On each rotor of a drone, two folding blades pivot between a hub below and the part wanted here, which closes the joint from above. Take the rotor's axis as datum.

The pivots are M6 bolts at y = ±38. Each bolt clamps this part down on a 16 mm bush; a 27 mm plastic washer round the bush bears on its underside. A strap with the same bolt centres lies on top. Four M4 screws hold the hub at (±18.1, ±8.5). Their 7 mm heads must lift out past this part while it stays in place.

At 4,200 rpm each blade pulls outward with 4.2 kN, shared about equally between hub and top. Ignore any help from the strap. It works in pesticide mist and gets washed daily. Yearly need: 2,400.

The load is a straight pull between two bolts, so a flat link is enough. I cut it by laser from 3 mm 6061-T6, tumble the edges and anodise it.

Its width is squeezed from both sides. The washers need 27 mm of support, and the screw heads begin 14.6 mm from the centreline. A 28 mm link with round ends covers the washers and leaves 0.6 mm beside each head.

Half the blade's pull is 2.1 kN. Across a 6.2 mm bolt hole the net section is 21.8 × 3 = 65 mm², so the mean stress is 32 MPa. The bolt's bearing pressure is higher, 2,100 / (6 × 3) = 117 MPa, still well under the alloy's yield of about 240 MPa. The bearing pressure, not the tension, argues against a thinner sheet.

CAD program (CadQuery, mm):

```python
"""Clamp plate."""

import cadquery as cq

SIDES = (-1, 1)
CLEAR = {3: 3.4, 4: 4.5, 5: 5.3, 6: 6.2}
PIVOT_R = 38
HUB_W = 28
PLATE_T = 3

width = HUB_W
thickness = PLATE_T

result = (
    cq.Workplane("XY")
    .slot2D(2 * PIVOT_R + width, width, 90)
    .extrude(thickness)
    .pushPoints([(0, side * PIVOT_R) for side in SIDES])
    .circle(CLEAR[6] / 2)
    .cutThruAll()
)
```
